Design the shell on the nose of a multirotor that holds a fixed camera and, beneath it, carries a steered one. Datum: hull's front face, on the camera's axis; x across, y forward, z up.

- Hull lugs: outer faces at x ±30.3, with 2.9 screws at y 8, z -4.5 and 3.5.
- Fixed camera, 14 x 14 x 12: ears rest at y 41, facing aft, with 2.2 screws at x ±19. Its bezel has a spigot 24.9 across, 6 long, under a 28 flange.
- Steered camera, 0.33 kg, 10 N at 3 g: hangs from a plate on four rubber balls, 9 across and 6 high, with 4.5 necks made for a 2.5 sheet. They stand at x ±17, y 6.5 and 30.5, on z -17.5. Its 28 mm yaw motor points down at y 18.5.

The canopy's rim is at z 22; the steered camera's arm swings at z -25.5. Rain; 50 a year.

Bosses, sloping walls and holes on four sides would need a costly mould for 50 a year, so the shell is printed in PA12.

It is a hollow faceted box with 2.5 mm walls, open towards the hull. The sides slip over the lugs with 0.2 mm of room and take the screws from outside. The front wall is 5 mm thick and bored 25.2 mm for the bezel.

Two 6 mm posts behind that wall carry the camera's ears, so lens and bezel share one piece and stay in line.

The floor's thickness suits the balls' necks, which button into 4.5 mm holes. Where the sloping sides come too near, 8 mm pockets make room for the balls' feet. A 32 mm hole lets the yaw motor hang through with 2 mm all round. It also drains the shell. The two upper bevels have a shallow recess each.

CAD program (build123d, mm):

```python
"""Camera housing, where it sits on the aircraft: forward is -y here, and the brief's datum lies at (0, -262, 353)."""

from build123d import *

SMALL_PILOT = 1.7
HULL = [(48, -262), (97, -135), (97, 140), (64, 225)]  # the port half of its plan
DAMPER_D = 9
DAMPER_H = 6
DAMPER_HOLE = 4.5
CAMERA_Z, CAMERA_FRONT, CAMERA_BREAK, CAMERA_WALL = 353, -315, -278, 2.5
CAMERA_BACK_SECTION = [(20, 333), (33, 343), (33, 362), (23, 374.5)]
CAMERA_FRONT_SECTION = [(19, 333), (30, 341), (30, 360), (20, 372)]
CAMERA_SCREW_Y = -270
CAMERA_SCREW_Z = (348.5, 356.5)
CAMERA_EARS = 19
CAMERA_RECESS = (15, 6, 1)  # in each upper bevel, round a printed rivet head: length, width, depth
YAW_Y = -280.5
GIMBAL_FEET = (17, 12)
YAW_HOLE = 32
BASE, TOP = (Align.CENTER, Align.CENTER, Align.MIN), (Align.CENTER, Align.CENTER, Align.MAX)
FLIP = Rot(180, 0, 0)


def window(x0, x1, y0, y1, radius=0, plane=Plane.XY):
    """A rectangular sketch between four sides."""
    with BuildSketch(plane) as sketch:
        with Locations(((x0 + x1) / 2, (y0 + y1) / 2)):
            RectangleRounded(abs(x1 - x0), abs(y1 - y0), radius) if radius else Rectangle(abs(x1 - x0), abs(y1 - y0))
    return sketch.sketch


def face_at(origin, normal):
    """A place on a face: z points out of the material."""
    return Location(Plane(origin, z_dir=normal))


def on(z, points, up=1):
    return [face_at((x, y, z), (0, 0, up)) for x, y in points]


def both(points):
    return [(side * x, y) for x, y in points for side in (1, -1)]


def four(x, y):
    return both([(x, y), (x, -y)])


def bore(places, d, depth, above=0):
    with Locations(*[place * Pos(0, 0, above) for place in places]):
        Cylinder(d / 2, depth + above, align=TOP, mode=Mode.SUBTRACT)


def boss(places, d, height):
    with Locations(*places):
        Cylinder(d / 2, height, align=BASE)


def rivet_heads(places):
    """Printed with the piece that they stand on"""
    with Locations(*places):
        Cone(1.7, 1.1, 0.8, align=BASE)


CAMERA_SCREWS = [face_at((side * CAMERA_BACK_SECTION[1][0], CAMERA_SCREW_Y, z), (side, 0, 0)) for z in CAMERA_SCREW_Z for side in (1, -1)]
GIMBAL_DAMPERS = [(x, YAW_Y + y) for x, y in four(*GIMBAL_FEET)]


def camera_section(points, y, inset=0):
    with BuildSketch(Plane.XZ.offset(-y)) as sketch:
        Polygon(*points, *[(-x, z) for x, z in reversed(points)], align=None)
        if inset:
            offset(amount=-inset, kind=Kind.INTERSECTION)
    return sketch.sketch


CAMERA_FACE = face_at((0, CAMERA_FRONT, CAMERA_Z), (0, -1, 0))
CAMERA_SEAT, CAMERA_FLOOR = CAMERA_FRONT + 12, CAMERA_BACK_SECTION[0][1] + CAMERA_WALL
CAMERA_EAR_PLACES = [face_at((side * CAMERA_EARS, CAMERA_SEAT, CAMERA_Z), (0, 1, 0)) for side in (1, -1)]

with BuildPart() as housing:
    for wall, mode in ((0, Mode.ADD), (CAMERA_WALL, Mode.SUBTRACT)):
        rows = ((CAMERA_BACK_SECTION, HULL[0][1]), (CAMERA_BACK_SECTION, CAMERA_BREAK), (CAMERA_FRONT_SECTION, CAMERA_FRONT + 2 * wall))
        loft([camera_section(points, y, wall) for points, y in rows], ruled=True, mode=mode)
        if not wall:
            chamfer(housing.faces().sort_by(Axis.Y)[0].edges(), 1.2)
    (x0, z0), (x1, z1) = CAMERA_BACK_SECTION[2:]
    length, width, depth = CAMERA_RECESS
    for side in (1, -1):
        bevel = Plane((side * (x0 + 2 * x1) / 3, HULL[0][1], (z0 + 2 * z1) / 3), x_dir=(0, -1, 0), z_dir=(side * (z1 - z0), 0, x0 - x1))
        extrude(window(-width, length, -width / 2, width / 2, 2.5, bevel), -depth, mode=Mode.SUBTRACT)
        rivet_heads([Location(bevel) * Pos(length - width / 2, 0, -depth)])
    boss([place * FLIP for place in CAMERA_EAR_PLACES], 6, 8)
    bore(CAMERA_EAR_PLACES, SMALL_PILOT, 8.5)
    bore([CAMERA_FACE], 25.2, 6)
    bore(CAMERA_SCREWS, 3.2, CAMERA_WALL)
    bore(on(CAMERA_FLOOR, [(0, YAW_Y)]), YAW_HOLE, CAMERA_WALL)  # it drains the housing too
    bore(on(CAMERA_FLOOR, GIMBAL_DAMPERS), DAMPER_D - 1, 0, above=DAMPER_H / 2)
    bore(on(CAMERA_FLOOR, GIMBAL_DAMPERS), DAMPER_HOLE, CAMERA_WALL)

result = housing.part
```
